We need a spring that holds the two arms of a small hand tool open; 30,000 a year, one per tool.

It sits round a 1.9 mm hinge pin, in a pocket 5 mm wide between lugs. From the pin's axis there is room for 4.3 mm to either side, 2.2 mm up and 5.3 mm down. Each arm offers a blind socket running outward to 9.8 mm from the axis, 0.9 mm high, with its roof 1.64 mm above the axis. The left arm's socket lies 1.3 to 2.5 mm in front of the pocket's middle, the right arm's as far behind it. With the tool open, both slope up 6° toward their ends.

The open arms must be pressed against their stop with at least 8 N mm. Closing them by 24° may take no more than 3 N at pads 39 mm below the pin. In use they can turn as far as 43°. Indoor use, no rust.

A soft spring with some preload meets both limits, so I put as much wire as I can into the pocket: 0.7 mm stainless spring wire, 6.5 mm outside diameter, just under five turns. The body is 4.4 mm long in the 5 mm pocket, and a pitch of 0.75 mm keeps the turns from rubbing.

The rate is 190,000 x 0.7⁴ / (64 x 5.8 x 5.3) = 23 N mm per radian, or 0.4 per degree. Coiled 30° short of its fitted angle, it gives 12 N mm with the arms open and 22 N mm after 24°, which is 0.6 N at the pads. At 43° the wire sees about 970 MPa, which hard-drawn spring wire can bear.

The legs are straight, 9 mm long, and plug into the sockets without a bend or hook. They leave the top of the coil, so the coil hangs on the hinge pin and its pull takes up the play in the joint.

CAD program (CadQuery, mm):

```python
"""Torsion spring, drawn as fitted with the tool open; it is coiled 30 degrees short of this."""

from math import cos, radians, sin
import cadquery as cq

SPREAD = 6  # each leg slopes up so far with the tool open
HINGE_HOLE, HINGE_PLAY = 2, 0.1
HINGE_PIN_D = HINGE_HOLE - HINGE_PLAY
WIRE, COIL_OD, COIL_PITCH = 0.7, 6.5, 0.75
COILS = 5
LEG = 9
COIL_R = (COIL_OD - WIRE) / 2
LEG_Z = (HINGE_PIN_D + WIRE) / 2
COIL_ANGLE = 360 * COILS - 2 * SPREAD


def spring_path():
    """From the tip of the left leg, at the front, over the coil to the tip of the right leg."""
    s, c = sin(radians(SPREAD)), cos(radians(SPREAD))
    half, centre_z = COIL_PITCH * COIL_ANGLE / 720, (LEG_Z - COIL_R) / c
    coil = cq.Location(cq.Plane(origin=(0, -half, centre_z), xDir=(s, 0, c), normal=(0, 1, 0)))
    count = 2 * COILS
    rise, angle = 2 * half / count, COIL_ANGLE / count
    turn = cq.Wire.makeHelix(COIL_PITCH, rise, COIL_R).Edges()[0]
    turns = [turn.moved(coil * cq.Location((0, 0, k * rise), (0, 0, 1), k * angle)) for k in range(count)]
    left = cq.Vector(COIL_R * s, -half, centre_z + COIL_R * c)
    right = cq.Vector(-COIL_R * s, half, centre_z + COIL_R * c)
    left_tip = left + cq.Vector(-LEG * c, 0, LEG * s)
    right_tip = right + cq.Vector(LEG * c, 0, LEG * s)
    path = cq.Wire.assembleEdges(
        [cq.Edge.makeLine(left_tip, left), *turns, cq.Edge.makeLine(right, right_tip)]
    )
    return path, cq.Plane(origin=left_tip, normal=left - left_tip)


path, tip = spring_path()
result = cq.Workplane(tip).circle(WIRE / 2).sweep(path, transition="transformed")
```
